A small indoor quadcopter needs a ring that keeps walls and hands off its four propellers. Take the craft's centre and the ring's seat plane as datum. Eight round metal bosses, 4.4 mm across and 2.7 mm high, stand on that plane at (±56.3, ±42.7) and (±42.7, ±56.3) mm, each with an M2 thread open from below. An arm 2.7 mm wide reaches each boss from the craft's inside, its underside at least 1.7 mm above the plane. The propellers sweep 25.4 mm radius about (±30.05, ±30.05), with their tips 0.5 to 1.5 mm below the plane; the landing floor lies 5.4 mm below it. The ring must take 10 N at a corner without lasting harm, and 2 N sideways anywhere without reaching a blade. The craft's case pocket is 135 mm square. It is a wear part, changed with a screwdriver; new craft take 2,000 a year.

The ring lies just under the seat plane, 1.4 mm high, so its rails stand level with the blade tips. Each rail is 1.2 mm wide with its inner face at 57.4 mm, which leaves 1.95 mm to the discs. Beside the bosses, where the ring is held and hardly gives, its inner edge comes nearer, to 1.6 mm. The whole ring is 119.2 mm square.

The ring keeps hands off only from the side: from above and below, fingers still reach the blades, and no flat ring can prevent that. The writer of the craft's manual is therefore asked to warn of it, and to say to keep hands away until the motors are disarmed and the blades stand still, and then to unplug the battery before any other handling.

Rigid TPU of 75 Shore D, about 1 GPa, is tough yet stiff enough. Opposite a motor the rail acts as a fixed beam of 76 mm pushed 8 mm from its end, and gives about 0.65 mm per newton, so some 3 N closes the gap. But 10 mm nearer the middle, bending alone closes the gap at about 0.9 N, so the 2 N also rely on the pull along the rail and need a test.

At the corners a wall 1 mm thick at its foot and 0.9 mm at its top rises 2.8 mm round the outside of the bosses, with 0.1 mm play at the foot. It stiffens the corner and takes side knocks off the screws. It ramps down into the rail over about 5 mm, to avoid a sudden step.

All faces draw vertically, so a plain two-plate injection mould makes it. But TPU clings, and upright faces of up to 4.2 mm would hold the ring in the mould. So each of them leans by 1°, with the material narrowing upward from the flat underside. That takes at most 0.07 mm off a face, and leaves the rails 1.15 mm wide at their top.

The part in FreeCAD (millimetres):

```python
"""Guard. z = 0 is the landing floor, so the seat plane lies at z = 5.4. The craft's nose points to -y."""

import math

import FreeCAD as App
import Part
from FreeCAD import Vector

DIAGONAL = 85
ARMS = (-45, 45, 135, 225)  # front left, rear left, rear right, front right
M2_CLEAR = 2.2
TIP_U = 27.5
TIP_V = 9.6
TIP_D = 4.4
GUARD_Z, GUARD_FLOOR, GUARD_H, GUARD_WALL = 4, 1.4, 4.2, 1
GUARD_SEAT_Z = GUARD_Z + GUARD_FLOOR
GUARD_X, GUARD_RAIL = 58.6, 1.2
GUARD_CUP_R, GUARD_APEX_R, GUARD_FLANK = TIP_D / 2 + 0.1, 10, 21
GUARD_RAMP = 5
DRAFT = math.tan(math.radians(1))  # every upright face leans by 1 degree


def polar(r, angle, about=(0, 0)):
    return about[0] + r * math.cos(math.radians(angle)), about[1] + r * math.sin(math.radians(angle))


def on_arm(u, v, angle=45):
    """The point u beyond the motor on that arm and v to its left."""
    return polar(v, angle + 90, polar(DIAGONAL / 2 + u, angle))


def wrap(centre, r, start, end):
    """The corner that rounds to an arc about centre, from one bearing to the other."""
    return (*polar(r / math.cos(math.radians(end - start) / 2), (start + end) / 2, centre), r)


def both_sides(corners):
    """Half an outline and its mirror image about the diagonal."""
    return [*corners, *((y, x, r) for x, y, r in reversed(corners) if math.dist((y, x), (x, y)) > 1e-6)]


def four_times(corners):
    return [(*polar(y, turn + 90, polar(x, turn)), r) for turn in (0, 90, 180, 270) for x, y, r in corners]


def outline(corners, z):
    """A wire at height z through corners (x, y, radius)."""
    points, arcs, ends = [Vector(x, y, z) for x, y, _ in corners], [], []
    for k, (_, _, r) in enumerate(corners):
        here = points[k]
        back = (points[k - 1] - here).normalize()
        on = (points[(k + 1) % len(points)] - here).normalize()
        half = math.acos(max(-1, min(1, back.dot(on)))) / 2
        start, end = here + back * (r / math.tan(half)), here + on * (r / math.tan(half))
        ends.append((start, end))
        if r:
            middle = here + (back + on).normalize() * (r / math.sin(half) - r)
            arcs.append(Part.Arc(start, middle, end).toShape())
        else:
            arcs.append(None)
    edges = []
    for arc, a, b in zip(arcs, ends, ends[1:] + ends[:1]):
        if arc:
            edges.append(arc)
        if (a[1] - b[0]).Length > 1e-5:
            edges.append(Part.LineSegment(a[1], b[0]).toShape())
    return Part.Wire(edges)


def moved_out(corners, by):
    """The corners of a counter-clockwise outline, with every side moved outward by that much."""
    moved = []
    for k, (x, y, r) in enumerate(corners):
        before, after = corners[k - 1], corners[(k + 1) % len(corners)]
        heading = math.degrees(math.atan2(y - before[1], x - before[0]))
        turn = (math.degrees(math.atan2(after[1] - y, after[0] - x)) - heading + 180) % 360 - 180
        place = polar(by / math.cos(math.radians(turn / 2)), heading + turn / 2 - 90, (x, y))
        moved.append((*place, r and (r + by if turn > 0 else r - by)))
    return moved


def drafted(corners, z, height, lean):
    """A block that stands on an outline at z. Upward it widens by the draft if lean is 1, and narrows if it is -1."""
    top = moved_out(corners, lean * height * DRAFT)
    return Part.makeLoft([outline(corners, z), outline(top, z + height)], True, True)


cup = on_arm(TIP_U, -TIP_V)
outer_r, inside = GUARD_CUP_R + GUARD_WALL, GUARD_X - GUARD_RAIL


def wall_side(r):
    """One face of a corner's wall: round the boss, along the flank, round the apex."""
    x, y = polar(r, GUARD_FLANK, cup)
    apex = (x + y * math.tan(math.radians(GUARD_FLANK))) / (1 + math.tan(math.radians(GUARD_FLANK)))
    # the wall's end stands 3 degrees before the arc, which leaves it room to lean
    return [
        (*polar(r / math.cos(math.radians(3)), -108, cup), 0),
        wrap(cup, r, -105, -GUARD_FLANK),
        wrap(cup, r, -GUARD_FLANK, GUARD_FLANK),
        (apex, apex, GUARD_APEX_R - outer_r + r),
    ]


x, y = polar(outer_r, -GUARD_FLANK, cup)
neck_y = y - (x - GUARD_X) / math.tan(math.radians(GUARD_FLANK))
hook = polar(outer_r, -105, cup)

# as high as the corners all round
ring = drafted(four_times(both_sides([(GUARD_X, neck_y, 9), *wall_side(outer_r)[2:]])), GUARD_Z, GUARD_H, -1)
ring = ring.cut(drafted(four_times(both_sides([(inside, 37, 5), (*hook, 0), (54.1, 42.4, 2), (54.1, 54.1, 9.8)])), GUARD_Z, GUARD_H, 1))

# the ramp climbs from the rail to the top of the corner's wall, along an arc
foot, head = (hook[1] - GUARD_RAMP, GUARD_SEAT_Z), (hook[1] + 0.3, GUARD_Z + GUARD_H)
start = math.degrees(math.atan(0.05))
slope = math.degrees(math.atan2(head[1] - foot[1], head[0] - foot[0]))
middle = polar(math.dist(foot, head) / 2 / math.cos(math.radians(slope - start) / 2), (start + slope) / 2, foot)
path = [head, (head[0], head[1] + 1), (foot[0] - 1, head[1] + 1), (foot[0] - 1, foot[1]), foot]
arc = Part.Arc(*(Vector(hook[0] - 1, *p) for p in (foot, middle, head))).toShape()
sides = Part.makePolygon([Vector(hook[0] - 1, *p) for p in path])
ramp = Part.Face(Part.Wire([arc, *sides.Edges])).extrude(Vector(7, 0, 0))

# the room inside a corner's wall
room = drafted(both_sides([(*polar(outer_r + 1, -108, cup), 0), *wall_side(GUARD_CUP_R)]), GUARD_SEAT_Z, GUARD_H - GUARD_FLOOR, 1)
corner = [room, ramp, ramp.mirror(Vector(0, 0, 0), Vector(1, -1, 0))]

# only the corners rise above the seat plane
reach = foot[0] - 0.5
cuts = [
    Part.makeBox(130, 2 * reach, GUARD_H, Vector(-65, -reach, GUARD_SEAT_Z)),
    Part.makeBox(2 * reach, 130, GUARD_H, Vector(-reach, -65, GUARD_SEAT_Z)),
]
for turn in (0, 90, 180, 270):
    cuts += [tool.rotated(Vector(0, 0, 0), Vector(0, 0, 1), turn) for tool in corner]
for a in ARMS:
    for v in (TIP_V, -TIP_V):
        cuts.append(Part.makeCone(M2_CLEAR / 2, M2_CLEAR / 2 + GUARD_FLOOR * DRAFT, GUARD_FLOOR, Vector(*on_arm(TIP_U, v, a), GUARD_Z)))

guard = ring
for tool in cuts:
    guard = guard.cut(tool)

result = guard.removeSplitter()
Part.show(result)
```
